Two of these cross a stand that holds a 17 kg gas cylinder under a patio table. Each runs between two side rails whose inner faces are 526 mm apart, and shares the cylinder's weight about equally with the other. A steel plate lies along its top and holds it sideways; the floor is 56 mm below that plate. At mid-length of one of them, a hand-tightened M6 clamping screw passes through horizontally, 10 mm below the plate, in a threaded insert 12 mm long with a 9.1 mm body. Wet ground is close by. 40,000 are needed a year.

Half the cylinder is about 85 N. Taken at mid-span it bends the bar with 85 × 526 / 4 = 11 N·m. A rectangular tube 30 mm high, 10 mm wide and 1.2 mm thick sees about 24 MPa at its drilled middle, so even a cylinder dropped in hard leaves a wide margin in S235 steel. Stood on edge, it keeps 26 mm clear of the floor.

The bar is sawn to 526 mm to fit between the rails, welded in and powder coated with the stand.

The screw's hole is 9.1 mm and lies 5 mm above the bar's centre line, 10 mm below the plate. It goes through both walls, because the 12 mm insert is longer than the bar is wide. Both bars are drilled alike, so there is one part to make; in the bar without an insert the hole serves as a vent.

CAD program (OpenSCAD, mm):

```openscad
// Stand bar.

$fn = 96;

WALL = 1.2;
NUT_D = 9.1;
TUBE_R = 2;
RAIL_X = 268;
RAIL_W = 10;
RAIL_H = 30;
CLAMP_RISE = 5;
BAR_LENGTH = 2 * RAIL_X - RAIL_W;

module rounded_rect(w, h, r) {
    offset(r = r)
        square([w - 2 * r, h - 2 * r], center = true);
}

module box_tube(w, h, length) {
    rotate([90, 0, 90])
        linear_extrude(height = length, center = true)
            difference() {
                rounded_rect(w, h, TUBE_R);
                rounded_rect(w - 2 * WALL, h - 2 * WALL, TUBE_R - WALL);
            }
}

module nut_hole() {
    translate([0, 0, CLAMP_RISE])
        rotate([90, 0, 0])
            cylinder(h = 2 * RAIL_W, d = NUT_D, center = true);
}

module bar() {
    difference() {
        box_tube(RAIL_W, RAIL_H, BAR_LENGTH);
        nut_hole();
    }
}

bar();
```
